A round guard keeps fingers and scale out of a turning joint on a machine's deck. It comes in two halves, so that it can be taken off with the column in place. This part is the upright wall of one half. Heights are from the deck, radii from the swing axis.
- It is welded on a half-ring base, 3 mm thick, with its inner edge at 183 mm.
- Inside turns a disc of 178 mm radius, from 65 to 85 mm high. Above 85 mm the column sweeps over.
- Under the disc a fixed stop, 50 mm high, stands on the deck. It has a corner in each half, about 23° from the plain split, which reaches out to 181 mm.
- At one of the two splits stands a sensor box, 62 mm wide inside, whose walls end at 185.5 mm. The wall must leave the sensor a view at least 45 mm wide there, with no gap beside the box.
- At the other split the halves meet.
- No load but knocks.
- Quantity: 120 a year, two to a machine.

The wall is a plain strip of 2 mm DC01, laser-cut and rolled to 185 mm outside radius. That leaves 5 mm to the turning disc, but only 2 mm to the stop's corners. The wall is therefore welded flush with the base's inner edge, and rolling and welding errors must bring it inward by less than 2 mm there. It stands from 3 to 77 mm above the deck, so it overlaps the disc's edge by 12 mm and leaves no level way in, yet stays 8 mm under the column.

The arc is 171.4°, not 180°. At the plain split it stops 0.1° short, which leaves a seam of about 0.6 mm between the halves. At the sensor it stops 8.5° short. The end then lies 27 mm from the box's middle, nearly 4 mm past the inside of the box's wall, so the joint is covered and the sensor looks through a gap of 54 mm.

With no holes or tabs the strip has no hand, and the same part serves both halves.

CAD program (FreeCAD, mm):

```python
"""Guard drum. Here z = 0 is the wall's lower edge, 3 mm above the deck; DECK_Z and GUARD_TOP are heights above the floor."""

import FreeCAD as App
import Part
from FreeCAD import Vector

SHEET = 2
BRACKET_T = 3
DECK_Z = 520
GUARD_R = 185
GUARD_TOP = 597
GUARD_SEAM, GUARD_GAP = 0.1, 8.5  # half angles between the drum's halves: at the far end and at the sensor
GUARD_ARC = 180 - GUARD_SEAM - GUARD_GAP
GUARD_Z = DECK_Z + BRACKET_T


def make_guard_drum():
    height = GUARD_TOP - GUARD_Z
    profile = Part.makePolygon([
        Vector(GUARD_R - SHEET, 0, 0),
        Vector(GUARD_R - SHEET, 0, height),
        Vector(GUARD_R, 0, height),
        Vector(GUARD_R, 0, 0),
        Vector(GUARD_R - SHEET, 0, 0),
    ])
    return Part.Face(profile).revolve(Vector(0, 0, 0), Vector(0, 0, 1), GUARD_ARC)


result = make_guard_drum()
Part.show(result)
```
